The middle shaft of a tow tractor's two-stage gearbox takes up to 74 Nm from one gear and passes it to the next, at about 610 rpm in an oil bath. Along its axis, zero is the middle of the output ring gear: 61 teeth of module 2, profile shift −0.35, 28 mm wide, 76 mm away. The incoming gear has a 22 mm bore with a 6 mm keyway and occupies 18 to 39 mm; its toothed part is 18 mm wide. Ball bearings of 20 × 47 × 14 mm have their inward faces at −31 and +39 mm, and their rings need a shoulder of at least 25.6 mm. One is needed per gearbox, 100 a year.

A centre distance of 76 mm leaves 15 teeth for the pinion. So small a pinion has to be cut into the shaft. A shift of +0.35 matches the ring gear and avoids undercut.

At 74 Nm the teeth carry 74 / 0.015 = 4.9 kN, or 4900 / (28 × 2 × 0.33) = 265 MPa at the root. That calls for 16MnCr5, case-hardened, with the bearing seats and the gear's seat ground afterwards. The teeth are 32 mm long and cover the ring gear's 28 mm with 2 mm to spare at each end.

The shoulders beside the teeth are 26.2 and 26 mm. Both lie under the 26.4 mm root circle, so the hob runs out freely.

A key alone would be pressed with 270 MPa. The gear's seat is therefore 22.03 mm: at the nominal 0.03 mm press and a friction of 0.12 it carries about 230 Nm, and the 6 mm key is a safeguard. The seat ends 0.5 mm short of the bearing, so the ring bears on the gear's hub.

The part in CadQuery (millimetres):

```python
"""Layshaft."""

from math import acos, cos, degrees, pi, radians, sin, tan
import cadquery as cq

PRESS = 0.03
JOURNAL_PRESS = 0.01
BEARINGS = {"6007": (35, 62, 14), "6202": (15, 35, 11), "6204": (20, 47, 14), "6205": (25, 52, 15)}  # ISO 15
JOURNAL = {name: bore + JOURNAL_PRESS for name, (bore, _, _) in BEARINGS.items()}
FIRST_FACE = (18, 36)
FINAL_M = 2
LAY_TEETH = 15
FINAL_HALF = 14
FINAL_SHIFT = 0.35
BACKLASH = 0.12
CASE_FLOOR = 39
LID_FLOOR = 31


def polar(radius, angle):
    return radius * cos(radians(angle)), radius * sin(radians(angle))


def stepped(start, steps, lead=0.5):
    """(radius, z) along a turned face. Each step is (diameter, z where it ends); every outer corner has a lead-in chamfer."""
    points = []
    for k, (diameter, end) in enumerate(steps):
        for z, neighbour, way in ((steps[k - 1][1] if k else start, k - 1, 1), (end, k + 1, -1)):
            drop = min(lead, (diameter - steps[neighbour][0]) / 2) if 0 <= neighbour < len(steps) else lead
            points += [(diameter / 2 - drop, z), (diameter / 2, z + way * drop)][::way] if drop > 0 else [(diameter / 2, z)]
    points = [(round(r, 4), round(z, 4)) for r, z in points]
    return [p for k, p in enumerate(points) if not k or p != points[k - 1]]


def turned(outside):
    """The body of revolution inside a profile."""
    half = [*outside, (0, outside[-1][1]), (0, outside[0][1])]
    return cq.Workplane("XZ").polyline(half).close().revolve(360, (0, 0, 0), (0, 1, 0))


def half_tooth(module, count, r, shift=0.0, backlash=BACKLASH / 2):
    """Half the angle that an involute tooth of 20 degrees spans at this radius."""
    pitch, angle = module * count / 2, radians(20)

    def involute(at):
        roll = acos(min(pitch * cos(angle) / at, 1))
        return tan(roll) - roll

    return degrees((module * (pi / 2 + 2 * shift * tan(angle)) - backlash) / (2 * pitch) + involute(pitch) - involute(r))


def teeth(module, count, shift=0.0):
    """Involute spur teeth; one tooth is centred on +x."""
    tip, root = module * (count / 2 + 1 + shift), module * (count / 2 - 1.25 + shift)
    low, step = root + 0.3 * module, 360 / count
    middle = (low + tip) / 2

    def at(r, side, k):
        return polar(r, k * step + side * half_tooth(module, count, r, shift))

    outline = cq.Workplane("XY").moveTo(*at(low, -1, 0))
    for k in range(count):
        outline = (
            outline.threePointArc(at(middle, -1, k), at(tip, -1, k))
            .lineTo(*at(tip, 1, k))
            .threePointArc(at(middle, 1, k), at(low, 1, k))
            .threePointArc(polar(root, (k + 0.5) * step), at(low, -1, k + 1))
        )
    return outline.close()


def shaft_keyway(key):
    """DIN 6885 key seat, toward +x. A key is (shaft, width, height, length, depth in the shaft, z of its middle)."""
    shaft, width, height, length, depth, z = key
    return cq.Workplane("YZ", origin=(shaft / 2 - depth, 0, z)).slot2D(length, width, 90).extrude(height)


def gear_blank(module, count, shift=0.0):
    return module * (count + 2 + 2 * shift)


LAY_TEETH_AT = (-FINAL_HALF - 2, FINAL_HALF + 2)
LAY_SHOULDER = 26.2
LAY_STEPS = [(JOURNAL["6204"], -LID_FLOOR), (LAY_SHOULDER, LAY_TEETH_AT[0]), (gear_blank(FINAL_M, LAY_TEETH, FINAL_SHIFT), LAY_TEETH_AT[1]), (26, FIRST_FACE[0]),
             (22 + PRESS, CASE_FLOOR - 0.5), (JOURNAL["6204"], CASE_FLOOR + 14)]
LAY_START = -LID_FLOOR - 14
LAY_FORM = stepped(LAY_START, LAY_STEPS, lead=0.3)
LAY_KEY = (22, 6, 6, 16, 3.5, 28.5)

result = (
    turned(LAY_FORM)
    .intersect(teeth(FINAL_M, LAY_TEETH, FINAL_SHIFT).extrude(100, both=True))
    .cut(shaft_keyway(LAY_KEY))
)
```
